Between a robot's tool face and a gripper coupling sits an adapter, which also takes in the gripper's cable. Zero is the tool face: it has a 31.5 mm recess 6.5 mm deep, four M6 threads on 50 mm from 45° and a 6 mm pin hole on the same circle at 90°. A camera plate with a 31.5 mm bore lies on it and ends at 5 mm; it is clamped and centred by this part. The coupling lands at 21 mm with a 55 mm spigot 2.5 mm long and three M4 × 12 on 70 mm from 90°, which reach 7.4 mm in. The cable, 4.5 mm thick, enters at 180° and 14 mm height through an M8 gland, and needs a spare turn of 14.5 mm radius inside. Tool and load weigh 5 kg together, and a forced brake can twist them with 57 N m. Yearly need is 3,000.

Centring, clamping and cable room can share one turned piece of 6061. A 31.46 mm spigot passes through the camera plate and 5.5 mm into the tool face, so one diameter centres all three. A 6 mm pin, pressed into the floor, clocks them and takes twist.

The floor is 6 mm thick. M6 × 20 screws pass through it and the plate, and have 9 mm left for the tool face. Above lies a room 55 mm across and 10 mm deep: it takes the coupling's spigot and the spare turn of cable.

The screws' heads reach 30 mm from the axis and would hit the room's wall at 27.5 mm. Five 11 mm pockets clear them and the pin's through hole.

The body is 80 mm across, so its wall is 12.5 mm. That holds the M4 threads, 8.8 mm deep, and an M8 thread for the gland on a 12 mm spot face.

The part in CadQuery (millimetres):

```python
"""Adapter."""

import cadquery as cq

LEAD = 0.5  # lead-in chamfer
PILOT_PLAY = 0.02
DOWEL_GRIP = 0.02


class Thread:
    def __init__(self, pitch, core, clear, head, key, sink, sunk):
        self.pitch, self.core, self.clear = pitch, core, clear
        self.head, self.key, self.sink, self.sunk = head, key, sink, sunk


METRIC = {2: Thread(0.4, 1.6, 2.4, 3.8, 1.5, 4.4, 2.3), 2.5: Thread(0.45, 2.05, 2.9, 4.5, 2, 5, 2.8), 3: Thread(0.5, 2.5, 3.4, 5.5, 2.5, 6, 3.3), 4: Thread(0.7, 3.3, 4.5, 7, 3, 8, 4.4),
          5: Thread(0.8, 4.2, 5.5, 8.5, 4, 9.5, 5.4), 6: Thread(1, 5, 6.6, 10, 5, 11, 6.5), 8: Thread(1.25, 6.8, 9, 13, 6, 15, 8.6)}


class Ring:  # a circle of screws or pins
    def __init__(self, m, length, count, pcd, start):
        self.m, self.length, self.count, self.pcd, self.start = m, length, count, pcd, start


def thread_depth(ring, grip):
    """The tap goes two pitches past the screw's tip."""
    return round(ring.length - grip + 2 * METRIC[ring.m].pitch, 1)


ISO_RECESS_R = 15.75
ISO_RECESS = 6.5
ISO_SCREW = Ring(6, 20, 4, 50, 45)
ISO_DOWEL = Ring(6, 14, 1, 50, 90)
YOKE_HALF = 5
ADAPTER_R, ADAPTER_TOP, GLAND_Z = 40, 21, 14
ADAPTER_ROOM_R, ADAPTER_FLOOR, GLAND_X, GLAND_FACE, GLAND_DEPTH = 27.5, 11, 39, 12, 8
COUPLING_TOP = 30
COUPLING_SCREW = Ring(4, 12, 3, 70, 90)


def spots(work, ring):
    """The places of a circle of screws on a face."""
    return work.polarArray(ring.pcd / 2, ring.start, 360, ring.count)


def tapped(work, ring, depth):
    """Blind threads, drilled two pitches deeper."""
    thread = METRIC[ring.m]
    work = spots(work, ring).hole(ring.m, depth)
    return spots(work, ring).hole(thread.core, depth + 2 * thread.pitch)


COUPLING_SEAT = COUPLING_TOP - METRIC[COUPLING_SCREW.m].sunk
COUPLING_DEPTH = thread_depth(COUPLING_SCREW, COUPLING_SEAT - ADAPTER_TOP)
ROOM_DEPTH = ADAPTER_TOP - ADAPTER_FLOOR

foot = 1 - ISO_RECESS
spigot = (
    cq.Workplane("XY", origin=(0, 0, foot))
    .circle(ISO_RECESS_R - PILOT_PLAY)
    .extrude(YOKE_HALF - foot)
    .faces("<Z").edges().chamfer(LEAD)
)
adapter = (
    cq.Workplane("XY", origin=(0, 0, YOKE_HALF))
    .circle(ADAPTER_R)
    .extrude(ADAPTER_TOP - YOKE_HALF)
    .faces(">Z").workplane()
    .hole(2 * ADAPTER_ROOM_R, ROOM_DEPTH)
    .faces("<Z or >Z").edges().chamfer(LEAD)
    .union(spigot)
)

# screws and dowel, all from the top face
adapter = adapter.copyWorkplane(cq.Workplane("XY", origin=(0, 0, ADAPTER_TOP)))
adapter = spots(adapter, ISO_SCREW).cboreHole(METRIC[ISO_SCREW.m].clear, METRIC[ISO_SCREW.m].sink, ROOM_DEPTH)
adapter = spots(adapter, ISO_DOWEL).cboreHole(ISO_DOWEL.m - DOWEL_GRIP, METRIC[ISO_SCREW.m].sink, ROOM_DEPTH)
adapter = tapped(adapter, COUPLING_SCREW, COUPLING_DEPTH)

# cable gland, with z pointing outward
gland = cq.Workplane(cq.Plane(origin=(-GLAND_X, 0, GLAND_Z), xDir=(0, 1, 0), normal=(-1, 0, 0)))
adapter = (
    adapter
    .cut(gland.circle(GLAND_FACE / 2).extrude(3))
    .cut(gland.circle(8 / 2).extrude(-GLAND_DEPTH))
    .cut(gland.circle(METRIC[8].core / 2).extrude(-(GLAND_X - ADAPTER_ROOM_R + 2)))
)

result = adapter
```
